To float, a pool robot fills soft air chambers; to dive, it sucks them flat. This is the flexible half of a front chamber. It must hold at least 0.45 litres when full.

It joins a rigid polypropylene cap that carries the air fitting. The cap's plate is 69 × 113 mm with corners of 14 mm. On it stands a rim 5 mm high and 67.2 × 111.2 mm outside, leaning in by 1°. The joint must be airtight for good.

Above the plate, from 45.5 mm up, the chamber stands in a hood 68.6 × 112.6 mm wide at its mouth, which narrows by 1° a side to a roof at 72.5 mm. The hood's upper edges are rounded by 9 mm inside.

A valve limits the air to 0.1 bar over the water. The part folds on every dive, in chlorinated water. 120,000 a year.

It has to fold thousands of times and weld to polypropylene, which points to a TPE of a grade that bonds to PP. The wall is 0.9 mm, thin enough for a small pump to suck flat.

I make it a plain cup that is moulded at its full size. It then fills without stretching, and at 0.1 bar its upper part can lean on the hood. How far the free sides below bulge is to be tested.

The mouth is 69 × 113 mm, so its inside fits over the cap's rim and is welded there. The cup is 72 mm high, which leaves 0.5 mm under the roof. Its sides lean in by 1° for the mould and stay about 0.6 mm clear of the hood's mouth. The crown is rounded by 10 mm, so that no sharp edge creases.

Inside, about 66 × 110 × 71 mm less the corners gives 0.50 litres. Folding life is to be tested.

The model, in FreeCAD:

```python
"""Front bladder."""

import math
import FreeCAD as App
import Part
from FreeCAD import Vector

DRAFT = 1.0
FRONT_BLADDER = (69, 113, 72)
BLADDER_R = 14


def centred(length, width, r, level):
    """A wire around a centred rectangle with rounded corners, at that level."""
    arcs = []
    for k, (sx, sy) in enumerate(((1, 1), (-1, 1), (-1, -1), (1, -1))):
        centre = Vector(sx * (length / 2 - r), sy * (width / 2 - r), level)
        circle = Part.Circle(centre, Vector(0, 0, 1), r)
        arcs.append(Part.ArcOfCircle(circle, k * math.pi / 2, (k + 1) * math.pi / 2))
    edges = []
    for arc, following in zip(arcs, arcs[1:] + arcs[:1]):
        edges += [arc.toShape(), Part.LineSegment(arc.EndPoint, following.StartPoint).toShape()]
    return Part.Wire(edges)


def prism(length, width, r, height, draft):
    """A rounded block standing on z = 0, its sides leaning in by the draft."""
    lean = height * math.tan(math.radians(draft))
    bottom = centred(length, width, r, 0)
    top = centred(length - 2 * lean, width - 2 * lean, r - lean, height)
    return Part.makeLoft([bottom, top], True, True)


BLADDER_WALL = 0.9
size = FRONT_BLADDER

bodies = []
for inset in (0, BLADDER_WALL):
    height = size[2] - inset
    body = prism(size[0] - 2 * inset, size[1] - 2 * inset, BLADDER_R - inset, height, DRAFT)
    rim = [e for e in body.Edges if e.CenterOfMass.z > height - 0.01]
    bodies.append(body.makeFillet(10 - inset, rim))

outside, inside = bodies
result = outside.cut(inside)
Part.show(result)
```
